This is the top half of a quadcopter's watertight, X-shaped hull. Measured from the hull's centre and the seam plane, the four motor axes stand 240 mm out on the diagonals. Each motor sits on a deck 18.5 mm up, with a 25 mm foot and four M3 threads on a 19 mm circle; its screws come from inside, each with a 3 x 1 O-ring. They bear on a 1.5 mm backing plate with a 12.3 mm bore. The motor's three leads enter the arm 202 mm out, through a rubber grommet in a 9 mm hole. Under each arm's roof a speed controller's heat spreader is glued, 1 mm thick and 2 mm below the roof; two pins locate it by 3 mm holes, 28 mm inward and 25 mm outward of a point 123 mm out. The lower half meets it at the seam with a tongue 1.9 mm wide and 2.75 high, which presses a 2 mm cord to 1.55, and with 32 screws from below, each with a 3 x 1 O-ring against its boss. A battery of 68 x 136 mm passes through the top, and an arched hatch of radius 400 mm closes on six M4 screws. A 3 mm peg under the hatch, 46 mm left of the centre and 37 mm forward, lets it go on one way only. Left of the hatch sits a vent with a 30 x 35 mm cover, 66.5 mm from the centre and 42.6 mm up, leaning 17 degrees outward; its film breathes through a 19 mm window. A motor pulls up with 24 N and twists with 0.6 N m. It must stand salt water 1 m deep. We need 3,000 a year and can't have slides in so large a mould.

Motors, hatch and seam all have to keep their places and stay tight, so I make one moulding of it. ABS holds its shape in water, and 2 mm walls are enough: closed by the lower half, an arm sees no more than about 1 MPa from the motor.

Everything draws vertically. The seam groove is 2.5 mm wide at its mouth and 4.3 deep, which leaves the cord its 1.55 mm over the tongue. Screw bosses stand inside the seal, tied to the wall by webs.

The motor decks are 3 mm thick. Recesses 0.75 deep squeeze the 1 mm O-rings by 25%. Two ribs cross each arm's roof.

The opening is about 75 x 143 mm, so the battery has some 3.4 mm on each side. Round it runs the arched seat with a groove for the hatch's gasket, and a low rim outside the hatch. Bosses for the hatch's threaded inserts are closed at the bottom, so no screw opens a way into the hull.

CAD program (CadQuery, mm):

```python
"""Upper shell. Origin on the floor under the hull's centre, 129 below the seam plane; z is up and the nose points to -y."""

import math
import cadquery as cq


def place(x=0, y=0, z=0, turn=0):
    """A location, turned about its own z."""
    return cq.Location(cq.Vector(x, y, z), cq.Vector(0, 0, 1), turn)


ARM = 240  # centre to motor axis
ARMS = (-135, -45, 45, 135)  # front right, front left, rear left, rear right
SIDES = (0, 90, 180, 270)
SEAM = 129  # height of the joint between the shells
WALL = 2
DRAFT = 1
WAIST, WAIST_R = 100.5, 169  # centre to the seam band, and the band's arc there
FLANK = 41  # angle at which that arc runs out into the arm's straight flank
BAND_R, NECK_R = 28, 8  # band round the pod, and its blend into the flank
BAND_UP = 6.5
SKIN_INSET, LIP_INSET = 2.9, 4.7  # skin and inner lip, from the band's edge
SKIN_RUNS = range(0, 171, 10)  # stations along the seam, from the waist into the pod
SKIN_END = 226
BACK_TOP, BACK_FALL, BACK_ROUND = 175, 0.151, 35  # the back is a rounded cone
BELLY_LOW, BELLY_RISE, BELLY_FLAT, BELLY_BLEND = 83, 0.113, 45, 80  # the belly is a flat bulge that blends into a cone
BULGE_H, BULGE_R, BULGE_BLEND = 3, 57, 32
SHOULDER = {1: (10, 3.5, 8.5, 2.3), -1: (3, 1, 6, 1.9)}  # upper and lower: lean at the waist, more between, lean on the arm, fullness
SHOULDER_REACH = (36, 17)  # at the waist and on the arm
POD_R, POD_TOP, POD_LOW, POD_EDGE, POD_DECK, POD_BLEND = 24.6, 147.5, 112.5, 5, 3, 3
GROOVE = (1.25, 3.75, 4.3)  # seam groove: outer and inner inset, depth
WELL_INSET = 9
WELLS = ((0, 143.5), (62, 140), (-62, 140), (128, 139), (-128, 139))  # run along the seam, and top of the pilot hole over it
POD_SCREWS, POD_PILOT = (0, -90, 90), 144  # three screws keep the seam shut round each pod: their angles from its tip, and the top of their pilot holes
BOSS_D = 6.6
PILOT_D = 2.3
SEAL_SEAT = (5.4, 0.75)  # recess for a 3 x 1 O-ring
RIB = 1.2
UPPER_RIBS = (162, 180)
LEAD_U = 202
LEAD_Z = 150.3
GROMMET_D = 9
GROMMET_GRIP = 7.2
OVAL_U = 184
LABEL, LABEL_DEPTH = (22, 7.1, 15.7), 0.4  # recess for the nose label: its run to each side, and its insets from the band
CLIP_DIMPLE = (9, 2.5)  # room for the shaft's clip under the motor
HATCH = (101, 160, 6)  # width, length, corner
SEAT_TOP, SEAT_R = 174.5, 400  # the hatch's seat is arched along its length
OPENING = (75, 143, 6)
HATCH_GROOVE = (1.4, 4.7, 2.5)  # from the opening's edge, and depth
KEY_AT, KEY_D, KEY_L = (46, -37), 3, 6.5  # peg that lets the hatch and its compass go on one way only
INSERT_WEB, KEY_WEB = (7, 3.4, 0.5), (3, 5.4, 0.5)  # join the corner inserts' bosses and the peg's boss to the seat's wall
SEAT_RIM = (0.2, 1.3, 1.6)  # round the hatch: from its edge, and height
THUMB_SCREWS = [(x, y, 174) for x in (-43, 43) for y in (-74.5, 74.5)] + [(x, 0, 181) for x in (-46, 46)]
VENT_X, VENT_Z, VENT_LEAN = 66.5, 171.6, 17
VENT = cq.Location(cq.Vector(VENT_X, 0, VENT_Z), cq.Vector(0, 1, 0), VENT_LEAN)
VENT_PLATE = (30, 35, 2)
VENT_WINDOW = 19
VENT_BARS = 1.4
VENT_LAP = 0.5  # its pad runs so far into the hatch's rim
FOOT_PCD = 19
PLATE_BORE = 12.3
ESC_U = 123
SPREADER_T = 1
SPREADER_GAP = 2
SPREADER_PINS = (-28, 25)
SPREADER_HOLE = 3
ARM_PLACES = [place(turn=a) for a in ARMS]
POD_PLACES = [arm * place(ARM) for arm in ARM_PLACES]
FOOT_HOLES = [place(turn=45 + a) * place(FOOT_PCD / 2) for a in SIDES]


def tan(degrees):
    return math.tan(math.radians(degrees))


def ease(t):
    t = min(max(t, 0), 1)
    return t * t * (3 - 2 * t)


def spin(shape, angle):
    """A copy of a shape, turned about the hull's axis."""
    return shape.rotate(cq.Vector(0, 0, 0), cq.Vector(0, 0, 1), angle)


def post(d, tip, root, draft=DRAFT):
    """A drafted round post or core pin: d across at height tip, wider toward height root."""
    h, at, way = abs(root - tip), cq.Vector(0, 0, tip), cq.Vector(0, 0, math.copysign(1, root - tip))
    return cq.Solid.makeCone(d / 2, d / 2 + h * tan(draft), h, at, way) if draft else cq.Solid.makeCylinder(d / 2, h, at, way)


def rounded(size, grow, z):
    """A rounded rectangle (width, length, corner), grown all round, at height z."""
    x, y = size[0] / 2 + grow, size[1] / 2 + grow
    corners = [cq.Vector(-x, -y, z), cq.Vector(x, -y, z), cq.Vector(x, y, z), cq.Vector(-x, y, z)]
    plan = cq.Face.makeFromWires(cq.Wire.makePolygon(corners, close=True))
    return plan.fillet2D(size[2] + grow, plan.Vertices()).outerWire()


def block(size, tip, root, grow=0, draft=DRAFT):
    """A drafted rounded block: size + grow at height tip, wider toward height root."""
    ends = [rounded(size, grow, tip), rounded(size, grow + abs(root - tip) * tan(draft), root)]
    return cq.Solid.makeLoft(ends, True)


def back_z(r):
    return BACK_TOP - BACK_FALL * (math.hypot(r, BACK_ROUND) - BACK_ROUND)


def belly_z(r):
    return BELLY_LOW + BULGE_H * ease((r - BULGE_R) / BULGE_BLEND) + (4 + BELLY_RISE * r) * ease((r - BELLY_FLAT) / BELLY_BLEND)


def seat_z(y):
    return SEAT_TOP - SEAT_R + math.sqrt(SEAT_R**2 - y**2)


def seam_point(run, inset):
    """A point of the rear side's seam, run mm from the waist and inset from the band's edge, and the way inward there."""
    turn = max(min(run / WAIST_R, math.radians(FLANK)), -math.radians(FLANK))
    along, inward = cq.Vector(math.cos(turn), math.sin(turn)), cq.Vector(math.sin(turn), -math.cos(turn))
    return cq.Vector(0, WAIST + WAIST_R) + inward * (WAIST_R + inset) + along * (run - turn * WAIST_R), inward


def outline(inset, z):
    """The hull's plan: four waists with straight flanks, and four pods."""
    bend, inward = seam_point(WAIST_R * math.radians(FLANK), 0)
    along = cq.Vector(-inward.y, inward.x)
    pod = cq.Vector(ARM * math.cos(math.radians(45)), ARM * math.sin(math.radians(45)))
    to_pod = pod - (bend - inward * NECK_R)
    neck = bend - inward * NECK_R + along * (to_pod.dot(along) - math.sqrt((BAND_R + NECK_R) ** 2 - to_pod.dot(inward) ** 2))
    toward = (pod - neck).normalized()
    a = bend + inward * inset
    b, mid, c = (neck + way * (NECK_R + inset) for way in (inward, (inward + toward).normalized(), toward))
    left = [cq.Vector(-p.x, p.y) for p in (a, b, mid, c)]
    side = [
        cq.Edge.makeThreePointArc(left[3], left[2], left[1]),
        cq.Edge.makeLine(left[1], left[0]),
        cq.Edge.makeThreePointArc(left[0], cq.Vector(0, WAIST - inset), a),
        cq.Edge.makeLine(a, b),
        cq.Edge.makeThreePointArc(b, mid, c),
        cq.Edge.makeThreePointArc(c, pod * (1 + (BAND_R - inset) / ARM), cq.Vector(c.y, c.x)),
    ]
    return cq.Wire.assembleEdges([spin(edge, -turn) for turn in SIDES for edge in side]).moved(place(z=z))


def band(*rows):
    """A solid on the hull's plan, through rows of (inset, height)."""
    return cq.Solid.makeLoft([outline(*row) for row in rows], True)


def seam_ring(outer, inner, root, tip):
    """A drafted tongue or groove that runs round the seam."""
    lean, past = abs(tip - root) * tan(DRAFT), math.copysign(1, tip - root)
    return band((outer, root), (outer + lean, tip)).cut(band((inner, root - past), (inner - lean, tip + past)))


def skin_point(side, run, t):
    """The skin above (side 1) or below (-1) the seam: t runs from the band, over the shoulder, to the arm's crest."""
    waist_lean, more, arm_lean, fullness = SHOULDER[side]
    foot, crest = (SEAM + 4, back_z) if side > 0 else (SEAM - 2, belly_z)
    start, inward = seam_point(run, SKIN_INSET)
    depth, out = (start.y - start.x) / (inward.x - inward.y), ease(abs(run) / 120)
    lean = waist_lean + (arm_lean - waist_lean) * out + 4 * more * out * (1 - out)
    reach = SHOULDER_REACH[0] + (SHOULDER_REACH[1] - SHOULDER_REACH[0]) * out
    w = (1 - t) ** 2, 2 * fullness * t * (1 - t), t * t
    p = start + inward * ((w[1] * lean + w[2] * reach) / sum(w) + (depth - reach) * t**8)
    return cq.Vector(p.x, p.y, foot + (crest(p.Length) - foot) * (w[1] + w[2]) / sum(w))


def skin_section(side, run, wall):
    """One curve from the band to the crest, wall under the skin."""
    points, steps, diagonal = [], 16, cq.Vector(1, 1).normalized()
    for k in range(steps + 1):
        t = k / steps
        p = skin_point(side, run, t)
        along = skin_point(side, run + 0.01, t) - skin_point(side, run - 0.01, t)
        normal = (skin_point(side, run, t + 1e-4) - skin_point(side, run, t - 1e-4)).cross(along).normalized()
        q = p - normal * (wall * side)
        if k == 0:
            q = cq.Vector(q.x, q.y, p.z - 0.3 * wall * side)
        if k == steps:
            q = cq.Vector((q.x + q.y) / 2, (q.x + q.y) / 2, q.z)
        if run == SKIN_RUNS[0]:
            q = cq.Vector(0, p.y if k == steps else q.y, q.z)
        if run == SKIN_RUNS[-1]:
            q = q + diagonal * (SKIN_END - q.dot(diagonal))
        points.append(q)
    return cq.Edge.makeSpline(points, parameters=[float(k) for k in range(steps + 1)])


def skin(side, wall=0):
    """Body and arms of one shell as a solid: an eighth is lofted, then mirrored and turned."""
    sections = [cq.Wire.assembleEdges([skin_section(side, run, wall)]) for run in SKIN_RUNS]
    eighth = next(face for face in cq.Solid.makeLoft(sections).Faces() if face.geomType() == "BSPLINE")
    diagonal = cq.Vector(1, -1, 0)
    end = max(eighth.Edges(), key=lambda e: e.Center().x + e.Center().y)
    foot = min(eighth.Edges(), key=lambda e: side * e.Center().z)
    corner = min(end.Vertices(), key=lambda v: side * v.Center().z).Center()
    sill = cq.Edge.makeLine(corner, cq.Vector(corner.y, corner.x, corner.z))
    arm = [eighth, eighth.mirror(diagonal), cq.Face.makeFromWires(cq.Wire.assembleEdges([end, end.mirror(diagonal), sill]))]
    rim = [spin(edge, turn) for turn in SIDES for edge in (foot, sill, foot.mirror(diagonal))]
    base = cq.Face.makeFromWires(cq.Wire.assembleEdges(rim))
    return cq.Solid.makeSolid(cq.Shell.makeShell([base, *(spin(face, turn) for turn in SIDES for face in arm)])).fix()


def pod(side, wall=0):
    """The cup at an arm's end, or the room in it."""
    foot = SEAM + (3 if side > 0 else -1.5) - 0.4 * wall * side
    end = POD_TOP - wall * POD_DECK / WALL if side > 0 else POD_LOW + wall
    r = POD_R - wall
    return (
        cq.Workplane("XZ")
        .polyline([(0, foot), (r, foot), (r - abs(end - foot) * tan(4), end), (0, end)])
        .close()
        .revolve(360, (0, 0, 0), (0, 1, 0))
        .faces(">Z" if side > 0 else "<Z")
        .edges()
        .fillet(POD_EDGE - wall)
        .val()
    )


def hull_form(side, wall=0):
    """Skin and pods of one shell, or the room under them."""
    form = skin(side, wall).fuse(*(pod(side, wall).moved(at) for at in POD_PLACES)).clean()
    if wall:
        return form
    necks = [e for e in form.Edges() if e.geomType() == "BSPLINE" and ARM - BAND_R < math.hypot(e.Center().x, e.Center().y) < SKIN_END + 2]
    return form.fillet(POD_BLEND, [e for e in necks if e.BoundingBox().zlen > 0.01])


def screw_places():
    """The hull screws: a place with +y toward the seam, and the top of its pilot hole."""
    places = []
    for run, top in WELLS:
        at, inward = seam_point(run, WELL_INSET)
        well = place(at.x, at.y, 0, math.degrees(math.atan2(inward.x, -inward.y)))
        places += [(place(turn=turn) * well, top) for turn in SIDES]
    return places + [(at * place(turn=angle) * place(BAND_R - WELL_INSET, turn=-90), POD_PILOT) for angle in POD_SCREWS for at in POD_PLACES]


def arch(below):
    """All that lies under the hatch's seat, lowered by below."""
    end = SEAT_TOP - SEAT_R + math.sqrt((SEAT_R - below) ** 2 - 130**2)
    return (
        cq.Workplane("YZ", origin=(-100, 0, 0))
        .moveTo(130, end)
        .threePointArc((0, SEAT_TOP - below), (-130, end))
        .lineTo(-130, SEAT_TOP - 50)
        .lineTo(130, SEAT_TOP - 50)
        .close()
        .extrude(200)
        .val()
    )


def hatch_ring(inner, outer, tip, root):
    """A wall round the opening, between those distances from its edge; it thins toward height tip."""
    lean = abs(root - tip) * tan(DRAFT / 2)
    return block(OPENING, tip, root, outer - lean / 2, DRAFT / 2).cut(block(OPENING, root, tip, inner - lean / 2, DRAFT / 2))


def under_vent(shape, up):
    """The part of a shape that lies under the vent's plane, raised by up."""
    above = cq.Workplane(origin=(0, 0, up)).rect(100, 100).extrude(50).val()
    return shape.cut(above.moved(VENT))


def vent_pad(wall):
    """The leaning flat that the vent sits on, or the room under it."""
    size = (VENT_PLATE[0] * math.cos(math.radians(VENT_LEAN)) + VENT_LAP, VENT_PLATE[1], 2 + WALL / 2)
    pad = block(size, VENT_Z + 4.5, VENT_Z - 12, 0.3 - wall).moved(place(VENT_X - VENT_LAP / 2))
    return under_vent(pad, -wall)


def insert_z(y):
    return seat_z(abs(y) + 2.5) - 0.1


def label_recess():
    """A shallow field on the nose, with upright edges."""
    run, low, high = LABEL
    rows = [[skin_point(1, r, t / 20) + cq.Vector(0, -LABEL_DEPTH, 0) for t in range(3, 15)] for r in range(-28, 29, 4)]
    floor = cq.Face.makeSplineApprox(rows)
    a, b, c = (seam_point(r, low)[0] for r in (-run, 0, run))
    d, e, f = (seam_point(r, high)[0] for r in (run, 0, -run))
    field = (
        cq.Workplane(origin=(0, 0, SEAM))
        .moveTo(a.x, a.y)
        .threePointArc((b.x, b.y), (c.x, c.y))
        .lineTo(d.x, d.y)
        .threePointArc((e.x, e.y), (f.x, f.y))
        .close()
        .extrude(BACK_TOP - SEAM)
        .edges("|Z")
        .fillet(1.2)
        .val()
    )
    return spin(field.intersect(cq.Solid.extrudeLinear(floor, cq.Vector(0, 4, 0))), 180)


def spreader_plane():
    """The underside of the heat spreader, in its arm's frame: x runs outward under the crest, z down."""
    along = cq.Vector(2, 0, back_z(ESC_U + 1) - back_z(ESC_U - 1)).normalized()
    down = along.cross(cq.Vector(0, -1, 0))
    return cq.Plane(cq.Vector(ESC_U, 0, back_z(ESC_U)) + down * (WALL + SPREADER_GAP + SPREADER_T), along, down)


def spreader_pins():
    """Two pins under the arm's roof, which locate the spreader."""
    tips = [spreader_plane().toWorldCoords((x, 0, -SPREADER_T / 2)) for x in SPREADER_PINS]
    return [post(SPREADER_HOLE - 0.5, tip.z - 1.5, tip.z + SPREADER_GAP + 1.5).moved(place(tip.x)) for tip in tips]


def vent_window():
    """The opening under the film, with two bars across it."""
    window = post(VENT_WINDOW, VENT_Z + 4, VENT_Z - 7).moved(place(VENT_X))
    centre = cq.Workplane(origin=(VENT_X, 0, VENT_Z))
    bars = [centre.box(x, y, 20).val() for x, y in ((VENT_BARS, 2 * VENT_WINDOW), (2 * VENT_WINDOW, VENT_BARS))]
    return under_vent(window.cut(*bars), 0.3).Solids()


def upper_outside():
    """The upper shell before it is hollowed."""
    rim = cq.Workplane(obj=band((0, SEAM), (BAND_UP * tan(DRAFT), SEAM + BAND_UP))).faces(">Z").edges().fillet(1.3).val()
    seat = (
        block(HATCH, SEAT_TOP + 3, SEAT_TOP - 20, SEAT_RIM[1] - 0.1, DRAFT * 0.6)
        .intersect(arch(-SEAT_RIM[2]))
        .cut(block(HATCH, SEAT_TOP - 10, SEAT_TOP + 4, SEAT_RIM[0] - 0.1, DRAFT / 2).cut(arch(0)))
        .cut(hatch_ring(*HATCH_GROOVE[:2], SEAT_TOP - 14, SEAT_TOP + 2).cut(arch(HATCH_GROOVE[2])))
        .clean()
    )
    marks = []  # on each arm: the collar for the lead grommet, and an oval pad
    oval = cq.Location(cq.Vector(OVAL_U, 0, back_z(OVAL_U) + 0.4), cq.Vector(0, 1, 0), math.degrees(BACK_FALL))
    for arm in ARM_PLACES:
        marks += [post(GROMMET_D + 3, LEAD_Z, LEAD_Z - 8, 12).moved(arm * place(LEAD_U))]
        marks += [block((13, 8, 3.9), 0, -3, draft=20).moved(arm * oval)]
    holes = [post(5, insert_z(y) - 7.5, SEAT_TOP + 2, 0).moved(place(x, y)) for x, y, _ in THUMB_SCREWS]
    holes += [post(KEY_D + 0.8, seat_z(KEY_AT[1]) - KEY_L - 0.6, SEAT_TOP + 2).moved(place(*KEY_AT)), label_recess()]
    holes += [post(CLIP_DIMPLE[0], POD_TOP - CLIP_DIMPLE[1], POD_TOP + 1).moved(at) for at in POD_PLACES]
    holes += [post(SEAL_SEAT[0], POD_TOP - SEAL_SEAT[1], POD_TOP + 1).moved(at * hole) for at in POD_PLACES for hole in FOOT_HOLES]
    return (
        hull_form(1)
        .cut(block(OPENING, SEAT_TOP - 15, SEAT_TOP + 5, HATCH_GROOVE[1] + 1.5))
        .clean()
        .fuse(rim, seat, vent_pad(0), *marks)
        .clean()
        .cut(*holes)
        .clean()
    )


def upper_inside():
    """What is taken out of it: the room less its bosses and ribs, the seam groove, and the through holes."""
    web = block((2.4, 7, 0.5), SEAM + 0.5, SEAM + 40, draft=DRAFT / 2).moved(place(0, 4.5))
    boss = post(BOSS_D, SEAM, SEAM + 40, DRAFT / 2).fuse(web).clean()  # tied to the wall by a web
    standing = [boss.moved(at) for at, _ in screw_places()]
    standing += [post(9, insert_z(y) - 9.3, SEAT_TOP + 2).moved(place(x, y)) for x, y, _ in THUMB_SCREWS]
    standing += [post(KEY_D + 4, seat_z(KEY_AT[1]) - KEY_L - 2.2, SEAT_TOP + 2).moved(place(*KEY_AT))]
    standing += [block(INSERT_WEB, insert_z(y) - 5.5, SEAT_TOP + 2).moved(place(x, math.copysign(HATCH[1] / 2 - WALL, y))) for x, y, _ in THUMB_SCREWS if y]
    standing += [block(KEY_WEB, seat_z(KEY_AT[1]) - KEY_L + 0.5, SEAT_TOP + 2).moved(place(HATCH[0] / 2 - WALL / 2, KEY_AT[1]))]
    standing += [hatch_ring(-1, HATCH_GROOVE[1] + WALL, SEAT_TOP - 14, SEAT_TOP + 2).cut(arch(HATCH_GROOVE[2] + WALL))]
    for arm, at in zip(ARM_PLACES, POD_PLACES):
        standing += [block((RIB - 0.2, 76, 0.3), back_z(u) - 8, back_z(u), draft=DRAFT / 2).moved(arm * place(u)) for u in UPPER_RIBS]
        standing += [post(PLATE_BORE - 0.3, POD_TOP - POD_DECK - 1.3, POD_TOP).moved(at)]
        standing += [post(GROMMET_D + 3.2, LEAD_Z - GROMMET_GRIP, LEAD_Z).moved(arm * place(LEAD_U)), *(pin.moved(arm) for pin in spreader_pins())]
    pins = [post(PILOT_D - 0.15, top, SEAM - 0.5, DRAFT / 2).moved(at) for at, top in screw_places()]
    pins += [post(3.2, POD_TOP, POD_TOP - 5, 0).moved(at * hole) for at in POD_PLACES for hole in FOOT_HOLES]
    pins += [post(GROMMET_D - 0.1, LEAD_Z + 1, LEAD_Z - GROMMET_GRIP - 1, DRAFT / 2).moved(arm * place(LEAD_U)) for arm in ARM_PLACES]
    pins += vent_window()
    room = (
        hull_form(1, WALL)
        .fuse(
            band((LIP_INSET, SEAM - 1), (LIP_INSET + 0.1, SEAM + 4.5)),
            block(HATCH, SEAT_TOP + 1, SEAT_TOP - 20, 1 - WALL).intersect(arch(WALL + 0.2)),
            vent_pad(WALL),
        )
        .clean()
        .cut(*standing)
        .clean()
        .fuse(*pins, block(OPENING, SEAT_TOP + 2, SEAT_TOP - 16, -0.1))
        .clean()
    )
    return room, seam_ring(*GROOVE[:2], SEAM - 0.5, SEAM + GROOVE[2])


shell = upper_outside().cut(*upper_inside()).clean()

result = cq.Workplane(obj=shell)
```
